In a servo motor the front ball bearing must be clamped into its bracket from the rotor side, where the windings leave little room.

Datum: the bracket's hub face, on the shaft axis.
- Bearing outer ring: 47 mm across, standing 1.9 mm out of the hub. Bearings may be slightly narrower and must still be clamped. Everything inside 39 mm turns or is a seal: don't touch it.
- Three M3 screws come through the hub from the front, on a 53 mm circle at 90, 210 and 330°, and end 3.2 mm beyond the hub face.
- A 2.5 mm pin at 30° on that circle stands 3 mm out.
- The part travels in on the bearing, and the screws must not push it away.
- Free room: 64 mm across, 3.9 mm deep.
- Thrust 147 N away from the hub. Dry, warm. 100,000 a year.

The screws end 3.2 mm beyond the hub and the room is only 3.9 mm deep, so no nuts fit behind the part and the threads have to be in it. It is a ring of S355, 60 mm outside, 41 inside and 3 thick, which gives an M3 thread six pitches. Thrust is only 147 / 3 = 49 N a screw.

A recess 47.1 mm wide and 1.7 deep fits over the bearing's outer ring. The 0.05 mm gap all round takes retaining compound, so the ring stays on the bearing while the screws find their threads. The remaining 1.3 mm web presses on the outer ring only, from 41 mm outward.

The bearing stands out 1.9 mm and the recess is 1.7 deep, so the retainer stays 0.2 mm off the hub. The screws therefore always clamp the bearing, even a narrow one.

A 2.7 mm hole drops over the pin and lines up the threads. The ring is blanked, recessed on a lathe, drilled and tapped in a jig, and zinc plated.

The model, in build123d:

```python
"""Bearing retainer. A ring that is bonded on the front bearing by its recess; a dowel in the bracket brings its threads in line with the screws.
z = 0 is the ring's face toward the hub, 0.2 mm off the hub face, and z runs away from the hub."""

import math
from build123d import *

EDGE_BREAK = 0.3
DOWEL_D = 2.5
DOWEL_PLAY = 0.2
FRONT_BEARING = (20, 47, 14)
RETAINER_OD, RETAINER_ID, RETAINER_T, RETAINER_RECESS, RETAINER_PLAY = 60, 41, 3, 1.7, 0.1
RETAINER_PCD = 53
RETAINER_SCREW_D = 3
RETAINER_DOWEL_ANGLE = 30


def polar(radius, degrees):
    return radius * math.cos(math.radians(degrees)), radius * math.sin(math.radians(degrees))


RETAINER_SCREWS = [polar(RETAINER_PCD / 2, 90 + 120 * k) for k in range(3)]
RETAINER_DOWEL = polar(RETAINER_PCD / 2, RETAINER_DOWEL_ANGLE)


def half_section(*points):
    """A face through (radius, z) points, to be revolved about z; a third number rounds that corner."""
    with BuildSketch(Plane.XZ) as section:
        with BuildLine():
            Polyline(*[p[:2] for p in points], close=True)
        make_face()
        for r, z, radius in (p for p in points if len(p) == 3):
            fillet(section.vertices().sort_by_distance((r, z, 0))[0], radius)
    return section.sketch


with BuildPart() as retainer:
    with BuildSketch():
        Circle(RETAINER_OD / 2)
        Circle(RETAINER_ID / 2, mode=Mode.SUBTRACT)
    extrude(amount=RETAINER_T)
    recess = (FRONT_BEARING[1] + RETAINER_PLAY) / 2
    revolve(half_section((0, 0), (recess + EDGE_BREAK, 0), (recess, EDGE_BREAK), (recess, RETAINER_RECESS), (0, RETAINER_RECESS)), Axis.Z, mode=Mode.SUBTRACT)
    with Locations(*RETAINER_SCREWS):
        Hole(RETAINER_SCREW_D / 2)
    with Locations(RETAINER_DOWEL):
        Hole((DOWEL_D + DOWEL_PLAY) / 2)

result = retainer.part
```
